- The cross-piece of a universal joint in a rover's drive shaft; eight are needed a year.
- Datum: the joint's centre.
- It turns in a 6.05 mm bore that runs straight across a 10.8 mm ball on the shaft's end.
- A hardened 2.5 mm pin passes through it at right angles to that bore. The pin is fixed in the surrounding bell and must be free to swivel in this piece.
- The bell's bore is 11 mm, and nothing may touch it as the joint bends.
- Peak torque is 5.4 N m, with the joint bent by up to 35 degrees and rocking once each turn.
- The joint is open to dust.

High pressure on a very small part decides the material. At full bend the torque through this piece rises, twice each turn, to 5,400 / cos 35° = 6,590 N mm. The pin passes it over 6 mm of hole: 6 x 6,590 / (2.5 x 6²) = 439 MPa at the hole's ends, while it rocks in dust. I use 42CrMo4, hardened to 54 HRC and ground outside.

The shape is a plain cylinder, 6 mm in diameter, for a running fit in the ball. At 9 mm it is as long as the ball's bore, so it uses all the bearing length there is. With 0.4 mm chamfers its corners reach 5.2 mm from the centre, 0.3 mm inside the bell.

The cross hole is 2.6 mm, which lets the pin swivel. It leaves 1.7 mm of steel on each side. Turning comes first, then the hole is drilled and reamed while the steel is still soft; hardening, grinding and blackening follow.

The part in CadQuery (millimetres):

```python
"""Joint barrel."""

import cadquery as cq

BARREL_D = 6
BARREL_L = 9
CROSS_PIN = 2.5

cross_hole = (
    cq.Workplane("YZ")
    .circle((CROSS_PIN + 0.1) / 2)
    .extrude(BARREL_D, both=True)
)

barrel = (
    cq.Workplane("XY")
    .circle(BARREL_D / 2)
    .extrude(BARREL_L / 2, both=True)
    .faces("<Z or >Z")
    .edges()
    .chamfer(0.4)
    .cut(cross_hole)
)

result = barrel
```
